Closing the back of a servo motor and housing its speed sensor, this part meets the motor body's rear end, the datum, where there is a 168 bore and M6 threads at (±78, ±57) and (±57, ±78). A 30 × 62 × 16 bearing must float in it from 12 ahead of the datum to 4 behind, pushed forward by a wave spring 2.8 high, and carries about 0.4 kN across the shaft; 12 behind the datum a sensor carrier of 95.92 diameter turns for timing and is clamped by three M3 screws on 88, and at 74 a 115 mm cover with a 95.94 spigot takes four M4 screws on 105.5. At assembly the part slides over the shaft's sensor magnet, 36.6 in diameter, and under the connector's base, whose flat underside lies 95 above the axis and reaches 10 behind the datum. The motor's protective earth lug, M5, needs bare metal on the inner side, coolant must stay out, and 400 a year are wanted.

Bearing and sensor must share one axis, so both seats are turned in a single A356 casting. Its tube is 115 outside and 96 inside, which leaves 9.5 of wall for the cover's M4 threads.

The plate is a 189 disc, 10 thick, which passes 0.5 under the connector's base. The M6 screws lie 96.6 from the axis, outside the disc's edge at 94.5, so eight ears of 9 radius carry them. The bearing bore is 62.02 for a sliding fit and its floor lies 6.8 behind the datum, exactly the spring's height behind the bearing.

A hub of about 78 leaves at least 7 round the bearing, and a cast moat separates it from the spigot ring. The spigot is 167.92, with a groove for a 2 mm O-ring. The M3 clamp threads run through the 12 mm floor and open only into the motor's sealed inside. A 13 mm counterbore, 1.5 deep, gives the earth lug a clean machined seat.

CAD program (build123d, mm):

```python
"""Rear shield."""

from math import cos, hypot, radians, sin
from typing import NamedTuple
from build123d import *

FLANGE_T = 17
DRAFT = 1
TIE_SPOT = (78, 57)
REAR_SEAT_D = 168
SPIGOT_L = 9
SHIELD_PLAY = 0.08
LEAD_IN = 0.5
GROOVE_DEPTH = 1.6
GROOVE_W = 2.7
REAR_BEARING = (30, 62, 16)
WAVE_GAP = 2.8
HOUSING_L = 407
HOUSING_END_AT = FLANGE_T + HOUSING_L
REAR_BEARING_AT = 412
SHIELD_D, SHIELD_T, EAR_R, EAR_BLEND = 189, 10, 9, 5
TUBE_D, TUBE_L, SEAM_CHAMFER = 115, 74, 2
TUBE_BORE, TUBE_FLOOR, REAR_HUB_D, SHIELD_HOLE_D, SHIELD_RING_BORE = 96, 12, 78, 42, 157
EARTH_R, EARTH_TURN, EARTH_SEAT_D, EARTH_SEAT_DEPTH = 52.5, 215, 13, 1.5  # the motor's earth point, on bare metal
POWER_LUG = (5, 10, 2.4, 6.5, 15)  # thread, eye, thickness, barrel and the distance of its mouth from the eye
TIMING_PCD = 88
TIMING_TURNS = (60, 180, 300)
COVER_PCD = 105.5
PITCH = {2: 0.4, 2.5: 0.45, 3: 0.5, 4: 0.7, 5: 0.8, 6: 1, 8: 1.25, 10: 1.5, 40: 1.5}
TAP_DRILL = {2.5: 2.05, 3: 2.5, 4: 3.3, 5: 4.2, 6: 5, 8: 6.8, 10: 8.5}
CLEAR = {2: 2.4, 2.5: 2.9, 3: 3.4, 4: 4.5, 5: 5.5, 6: 6.6}
BELOW, ABOVE = (Align.CENTER, Align.CENTER, Align.MAX), (Align.CENTER, Align.CENTER, Align.MIN)


def polar(r, angle):
    return (r * cos(radians(angle)), r * sin(radians(angle)))


def ring_of(pcd, count, first=0):
    return [polar(pcd / 2, first + 360 * k / count) for k in range(count)]


def corners(w, h):
    return [(sx * w / 2, sy * h / 2) for sx, sy in ((1, 1), (-1, 1), (-1, -1), (1, -1))]


def front(z):
    return Plane((0, 0, z), x_dir=(1, 0, 0), z_dir=(0, 0, -1))


def rear(z):
    return Plane.XY.offset(z)


class Holes(NamedTuple):
    """Like holes that go into one face. kind: drill, flat (a counterbore), ream, tap (blind) or tap through; mouth: a countersink."""

    name: str
    face: Plane
    spots: list
    d: float
    depth: float
    kind: str = "drill"
    mouth: float = 0

    @property
    def drilled(self):
        return self.depth + (1.6 * PITCH[self.d] if self.kind == "tap" else 0)


def sink(table):
    for holes in table:
        with Locations(holes.face), Locations(*holes.spots):
            Cylinder(holes.d / 2, holes.depth, align=BELOW, mode=Mode.SUBTRACT)
            if holes.kind == "tap":
                Cylinder(TAP_DRILL[holes.d] / 2, holes.drilled, align=BELOW, mode=Mode.SUBTRACT)
            if holes.mouth:
                Cone(0, holes.mouth / 2, holes.mouth / 2, align=BELOW, mode=Mode.SUBTRACT)


def chamfered(points):
    """A turned contour of (diameter, z), in which a third number is a chamfer at that corner."""
    out = []
    for k, (d, z, *size) in enumerate(points):
        for other in (points[k - 1], points[(k + 1) % len(points)]) if size else ():
            share = size[0] / hypot((other[0] - d) / 2, other[1] - z)
            out.append((d + (other[0] - d) * share, z + (other[1] - z) * share))
        if not size:
            out.append((d, z))
    return out


def outline(points, plane=Plane.XY):
    """A polygon in which a third number is a radius at that corner."""
    with BuildSketch() as sketch:
        with BuildLine():
            Polyline(*[p[:2] for p in points], close=True)
        make_face()
        for r in {p[2] for p in points if len(p) > 2}:
            spots = [p[:2] for p in points if p[2:] == (r,)]
            fillet([v for v in sketch.vertices() if any(hypot(v.X - x, v.Y - y) < 1e-4 for x, y in spots)], r)
    return plane * sketch.sketch.face()


def turn(points, mode=Mode.ADD):
    revolve(outline([(d / 2, z) for d, z in chamfered(points)], Plane.XZ), Axis.Z, mode=mode)


def tube(bore, d, z0, z1, edge=None):
    size = (edge,) if edge else ()
    return [(bore, z0, *size), (d, z0, *size), (d, z1, *size), (bore, z1, *size)]


def cut_groove(groove):
    root, z0, z1, d = groove
    turn(tube(root, d + 2, z0, z1), Mode.SUBTRACT)


def ring_groove(d, middle):
    """Root, both flanks and outside diameter of an O-ring's groove in a spigot."""
    return (d - 2 * GROOVE_DEPTH, middle - GROOVE_W / 2, middle + GROOVE_W / 2, d)


TIE_SPOTS = corners(2 * TIE_SPOT[0], 2 * TIE_SPOT[1]) + corners(2 * TIE_SPOT[1], 2 * TIE_SPOT[0])
REAR_FIT = REAR_SEAT_D - SHIELD_PLAY
REAR_CLIP_AT = REAR_BEARING_AT + REAR_BEARING[2]
REAR_HUB_Z, SPRING_FLOOR = REAR_BEARING_AT - HOUSING_END_AT, REAR_CLIP_AT + WAVE_GAP - HOUSING_END_AT
SHIELD_GROOVE = ring_groove(REAR_SEAT_D, -SPIGOT_L / 2)
SHIELD_SPIGOT = [(SHIELD_RING_BORE, -SPIGOT_L), (REAR_FIT, -SPIGOT_L, 1), (REAR_FIT, 0)]
SHIELD_MOAT = [(REAR_HUB_D / 2 - 1, REAR_HUB_Z - 4), (REAR_HUB_D / 2 + 1, 0, 3), (SHIELD_RING_BORE / 2 - 0.5, 0, 2), (SHIELD_RING_BORE / 2 + 0.3, REAR_HUB_Z - 4)]
SHIELD_TUBE = [(TUBE_D, SHIELD_T), (TUBE_D, TUBE_L, SEAM_CHAMFER), (TUBE_BORE, TUBE_L, 1), (TUBE_BORE, TUBE_FLOOR), (SHIELD_HOLE_D, TUBE_FLOOR)]
SHIELD_BEARING_BORE = [(SHIELD_HOLE_D, SPRING_FLOOR), (REAR_BEARING[1] + 0.02, SPRING_FLOOR), (REAR_BEARING[1] + 0.02, REAR_HUB_Z, LEAD_IN), (REAR_HUB_D + 10, REAR_HUB_Z)]
TIMING_SPOTS = [polar(TIMING_PCD / 2, angle) for angle in TIMING_TURNS]
COVER_SPOTS, EARTH_SPOT = ring_of(COVER_PCD, 4, 45), polar(EARTH_R, -EARTH_TURN)
SHIELD_FRONT_HOLES = [
    Holes("tie screw holes", front(0), TIE_SPOTS, CLEAR[6], SHIELD_T),
    Holes("timing clamp threads", front(0), TIMING_SPOTS, 3, TUBE_FLOOR, "tap through"),
    Holes("earth lug's seat", front(0), [EARTH_SPOT], EARTH_SEAT_D, EARTH_SEAT_DEPTH, "flat"),
    Holes("earth thread", front(EARTH_SEAT_DEPTH), [EARTH_SPOT], POWER_LUG[0], 10.5, "tap"),
]
SHIELD_REAR_HOLES = [Holes("cover threads", rear(TUBE_L), COVER_SPOTS, 4, 10, "tap")]


def shield_outline():
    with BuildSketch() as sketch:
        Circle(SHIELD_D / 2)
        with Locations(*TIE_SPOTS):
            Circle(EAR_R)
        fillet([v for v in sketch.vertices() if abs(hypot(v.X, v.Y) - SHIELD_D / 2) < 1e-3 and abs(v.Y) > 1], EAR_BLEND)
    return sketch.sketch.face()


with BuildPart() as part:
    extrude(shield_outline(), SHIELD_T, taper=DRAFT)
    Cylinder(TUBE_D / 2 - 1, SHIELD_T, align=ABOVE, mode=Mode.SUBTRACT)
    turn([*SHIELD_SPIGOT, (REAR_FIT, SHIELD_T), *SHIELD_TUBE, *SHIELD_BEARING_BORE, (REAR_HUB_D + 10, -SPIGOT_L)])
    revolve(outline(SHIELD_MOAT, Plane.XZ), Axis.Z, mode=Mode.SUBTRACT)
    cut_groove(SHIELD_GROOVE)
    sink(SHIELD_FRONT_HOLES + SHIELD_REAR_HOLES)

result = part.part
```
